A ball screw drives the scissor lift of a 1,000 kg carrier, and this part holds its bearings against up to 40 kN of thrust either way. Take the screw's axis as datum. A steel base lies 42.5 mm below it. Two tension ties, 40 mm wide, run parallel at 95 mm to each side, with undersides 19 mm above the axis; each is clamped down to the base by two M10 screws 34 mm apart and has one 8 mm dowel.

The bearings are two taper rollers, 25 × 52 × 19.25 mm with outer rings 15 mm wide, followed by a lock nut 10 mm thick. A gearbox 80 mm square closes one end, with a 52 × 3 mm spigot and four M6 screws on a 62 mm square. Two M5 cable clamps go on top, 59 mm either side. There is 60 mm of length along the screw. Yearly quantity: 500.

The thrust enters at the middle and leaves through the ties and base at both ends, so the block is a beam. I mill it from 7075-T6, 230 mm wide and 56 mm long along the screw.

As a simple beam it sees 40 kN × 190 / 4 = 1,900 N m. Above and below the bore 30.5 mm of height remains, so the stress is about 1.9 × 10⁶ / (30.5 × 56² / 6) = 119 MPa.

An 8 mm rib between the two 52 mm seats takes thrust both ways, with the bearings back to back, so no cap is needed. The seats are 15 and 33 mm deep; the deeper one also houses the lock nut and the gearbox spigot, with 0.75 mm to spare. The second seat is bored from a zero clocked in the rib's bore, which is cut with the first, to keep them in line.

The ends stop at the ties' height. Only the middle 80 mm rises to 40 mm, for the gearbox's upper screws.

The model, in OpenSCAD:

```openscad
// Bearing block. The origin lies on the screw's axis at the gearbox's face; y is up, and z runs along the screw into the block.

$fn = 96;
eps = 0.01;

SIDES = [1, -1];

// Each point and its twin across the centre line.
function both(points) = [for (s = SIDES, p = points) [s * p.x, p.y]];

function corners_of(dx, dy) = [for (s = SIDES, t = SIDES) [s * dx / 2, t * dy / 2]];

PITCH = [[3, 0.5], [4, 0.7], [5, 0.8], [6, 1], [8, 1.25], [10, 1.5], [12, 1.75]];
CLEAR = [[3, 3.4], [4, 4.5], [5, 5.5], [6, 6.6], [8, 9], [10, 11]];
LEAD_IN = 0.5;
DOWEL_D = 8;
DOWEL_SLIP = 8.03;
CARRIAGE_H = 30;
SHOE_PIN = 12.5;
PIN_H = CARRIAGE_H + SHOE_PIN;
SCISSOR_X = 95;  // from the screw's axis to the middle of each tie
ANCHOR_H = PIN_H + 19;
HOUSING_T = 56;
HOUSING_W = 80;
HOUSING_SCREWS = corners_of(2 * SCISSOR_X, 34);
HOUSING_DOWELS = both([[SCISSOR_X, 0]]);
TIE_W = 40;
BEARING_OD = 52;
CUP_W = 15;
// the cups stand back to back on a rib of the block, which takes the thrust either way
SHOULDER_D = 41;
SHOULDER_T = 8;
GEARBOX_THREAD = 14;
CLAMP_THREAD = 10;
GEARBOX_SCREWS = corners_of(62, 62);
BLOCK_CLAMPS = both([[59, 0]]);

// Through holes along z.
module holes(points, d, reach = 400) {
    for (p = points) translate(p) cylinder(d = d, h = reach, center = true);
}

// Flat-bottomed holes down from z = 0.
module sunk(points, d, depth) {
    for (p = points) translate([p.x, p.y, -depth]) cylinder(d = d, h = depth + eps);
}

module countersinks(points, d, mouth) {
    depth = (mouth - d) / 2 + 0.2;
    for (p = points)
        translate([p.x, p.y, -depth])
            cylinder(r1 = d / 2 - 0.2, r2 = mouth / 2 + eps, h = depth + eps);
}

// Blind threads, with the tap drill three pitches deeper.
module tapped(points, d, depth) {
    pitch = lookup(d, PITCH);
    sunk(points, d, depth);
    sunk(points, round(10 * (d - pitch)) / 10, depth + 3 * pitch);
}

function symmetric(half) =
    concat(half, [for (i = [len(half) - 1 : -1 : 0]) [-half[i].x, half[i].y]]);

function arc(centre, r, from, to, steps = 24) =
    [for (i = [0 : steps]) let (a = from + (to - from) * i / steps)
        centre + r * [cos(a), sin(a)]];

DOWEL_DEPTH = 13;

// The face that a block stands on, so far under its bore.
module sole(depth, middle) {
    translate([0, -depth, middle]) rotate([90, 0, 0]) children();
}

module dowel_holes(points) {
    sunk(points, DOWEL_SLIP, DOWEL_DEPTH);
    sunk(points, DOWEL_D - 0.2, DOWEL_DEPTH + 1);
    countersinks(points, DOWEL_D, DOWEL_D + 2 * LEAD_IN);
}

// The face that a tie lies on.
module tie_seat(middle) {
    translate([0, ANCHOR_H - PIN_H, middle]) rotate([-90, 0, 0]) children();
}

// The gearbox's face, looking out of the block.
module back() {
    rotate([180, 0, 0]) children();
}

CENTRE = [[0, 0]];

half = HOUSING_W / 2;
tip = SCISSOR_X + TIE_W / 2;
seat = ANCHOR_H - PIN_H;

module outline() {
    polygon(symmetric(concat(
        [[tip, -PIN_H], [tip, seat]],
        arc([half + 9, seat + 9], 9, 270, 180),
        arc([half - 4, half - 4], 4, 0, 90)
    )));
}

module bearing_seat(depth) {
    sunk(CENTRE, BEARING_OD, depth);
    countersinks(CENTRE, BEARING_OD, BEARING_OD + 2 * LEAD_IN);
}

module block() {
    difference() {
        linear_extrude(HOUSING_T) outline();
        tie_seat(HOUSING_T / 2) {
            dowel_holes(HOUSING_DOWELS);
            tapped(BLOCK_CLAMPS, 5, CLAMP_THREAD);
        }
        holes(CENTRE, SHOULDER_D);
        translate([0, 0, HOUSING_T]) bearing_seat(CUP_W);
        back() {
            bearing_seat(HOUSING_T - CUP_W - SHOULDER_T);
            tapped(GEARBOX_SCREWS, 6, GEARBOX_THREAD);
        }
        sole(PIN_H, HOUSING_T / 2) holes(HOUSING_SCREWS, lookup(10, CLEAR));
    }
}

block();
```
